At the front end of a servo motor's stator, something must keep twelve coils off the iron and stop their end turns from sliding inward or outward. The coils run at mains voltage and up to 120 °C. Wire must stay 2.5 mm from iron along any surface.

Datum: the stack's front face and the shaft axis. The twelve teeth stand every 30 degrees from zero. They are 4.4 mm wide between radii of 15.8 and 23 mm; inside that they widen into shoes, 1.8 mm apart, round a 29 mm bore. Film linings in the slots stand 2.5 mm proud. The end turns build up 3 mm above whatever they lie on. A winding needle needs a 1.1 mm lane between neighbouring teeth.

The face has three 1.5 mm holes at radius 24.6 mm, at 30, 150 and 270 degrees, and six studs, 1.5 mm wide and 0.3 mm high, on the same radius every 60 degrees from zero. A 28 mm rotor passes through, the housing's bore is 53 mm, and the next part begins 7.3 mm in front. Epoxy is later cast round the coils. Yearly need: 20,000.

Twelve loose caps would have to be placed one by one and could shift under the needle. One moulded ring does all the teeth at once. Glass-filled PA6 stays stiff under wire tension when warm, and the V0 grade resists fire.

Each tooth gets a bridge 2.6 mm high and 4.36 mm wide. It lifts the wire just above the 2.5 mm film edges on both sides. With 3 mm of turns the coil reaches 5.6 mm, so the outer rim and the inner cheeks are 5.7 mm high. This leaves 1.6 mm to the part in front.

The cheeks start 14.8 mm from the axis, 0.8 mm clear of the rotor, and leave the needle its 1.1 mm lane. The rim is 51.8 mm across and also dams the epoxy.

Three pegs of 1.58 mm press into the stack and hold the ring during winding. Six shallow pits clear the studs, so the ring lies flat. The rim and the cheeks have 0.6 degrees of draft from the stack's face; the bridges, pegs and pits are straight, and short enough to draw so.

CAD program (build123d, mm):

```python
"""Tooth insulator. One ring for all the teeth, pegged into the stack, whose face is z = 0: each tooth has a bridge between two liners' cuffs, and a cheek toward the bore."""

from math import cos, pi, radians, sin, tan
from build123d import *

INTERLOCK_D = 1.5
INTERLOCK_H = 0.3
STATOR_LOCKS = 6
STATOR_LOCK_R = 24.6
TEETH = 12
TOOTH_W = 4.4
SHOE_Y = 15.8
YOKE_Y = 23
LINER_PLAY = 0.02
NEEDLE_LANE = 1.1
BRIDGE_T = 2.6
CHEEK_H = 5.7
CHEEK_Y = 14.8
INSULATOR_R = 25.9
PEGS, PEG_HOLE, PEG_TIGHT, PEG_L = 3, 1.5, 0.08, 3  # they hold the ring on the stack


def slope(degrees):
    return tan(radians(degrees))


def outline(corners):
    """A sketch through corners (x, y) or (x, y, radius)."""
    with BuildSketch(mode=Mode.PRIVATE) as sketch:
        with BuildLine():
            Polyline([c[:2] for c in corners], close=True)
        make_face()
        for radius in {c[2] for c in corners if len(c) > 2 and c[2]}:
            spots = [Vector(*c[:2]) for c in corners if c[2:] == (radius,)]
            fillet([v for v in sketch.vertices() if any((Vector(v) - s).length < 1e-4 for s in spots)], radius)
    face = sketch.sketch_local.face()
    return face if face.normal_at().Z > 0 else -face


def turned(profile):
    """The section (r, z) of a round body, to revolve about z."""
    return Plane.XZ * outline(profile)


def around(corners, count):
    """The corners, repeated evenly round the origin."""
    turns = [2 * pi * k / count for k in range(count)]
    return [(x * cos(a) - y * sin(a), x * sin(a) + y * cos(a), *r) for a in turns for x, y, *r in corners]


def rod(d, length, at, along=(0, 0, 1), draft=0):
    """A cylinder, or with draft a cone that narrows, from a point along a direction."""
    plane = Plane(at, z_dir=along)
    return Solid.make_cone(d / 2, d / 2 - length * slope(draft), length, plane) if draft else Solid.make_cylinder(d / 2, length, plane)


def rectangle(u, v, width, height, radius=0):
    return [(u + su * width / 2, v + sv * height / 2, radius) for su, sv in ((-1, -1), (1, -1), (1, 1), (-1, 1))]


def spaced(radius, count, start):
    """Points on a circle, the first at this angle."""
    return around([(radius * cos(radians(start)), radius * sin(radians(start)))], count)


HALF_SLOT = slope(180 / TEETH)


def off_slot_middle(y, width):
    """The x that leaves a lane of this width down the middle of the slot."""
    return y * HALF_SLOT - width / 2 / cos(pi / TEETH)


STATOR_INTERLOCKS, STATOR_PEGS = spaced(STATOR_LOCK_R, STATOR_LOCKS, 0), spaced(STATOR_LOCK_R, PEGS, -90)  # each behind a tooth

inner, outer, r = SHOE_Y - LINER_PLAY, YOKE_Y + LINER_PLAY, (PEG_HOLE + PEG_TIGHT) / 2
with BuildPart(mode=Mode.PRIVATE) as tooth:
    extrude(outline(rectangle(0, (inner + outer) / 2, TOOTH_W - 2 * LINER_PLAY, outer - inner + 1)), BRIDGE_T)
    extrude(outline(rectangle(0, (CHEEK_Y + inner) / 2, 2 * off_slot_middle(CHEEK_Y, NEEDLE_LANE), inner - CHEEK_Y)), CHEEK_H, taper=0.6)
with BuildPart(mode=Mode.PRIVATE) as peg:
    revolve(turned([(0, 0), (r, 0), (r, 0.5 - PEG_L), (r - 0.25, -PEG_L), (0, -PEG_L)]), Axis.Z)
with BuildPart() as part:
    add(rod(2 * INSULATOR_R, CHEEK_H, (0, 0, 0), draft=0.6))
    extrude(outline(around([(outer * HALF_SLOT, outer, 0.8)], TEETH)), CHEEK_H, taper=-0.6, mode=Mode.SUBTRACT)
    with PolarLocations(0, TEETH):
        add(tooth.part)
    with Locations(*STATOR_PEGS):
        add(peg.part)
    add([rod(INTERLOCK_D + 0.3, INTERLOCK_H + 0.2, (x, y, 0)) for x, y in STATOR_INTERLOCKS], mode=Mode.SUBTRACT)

result = part.part
```
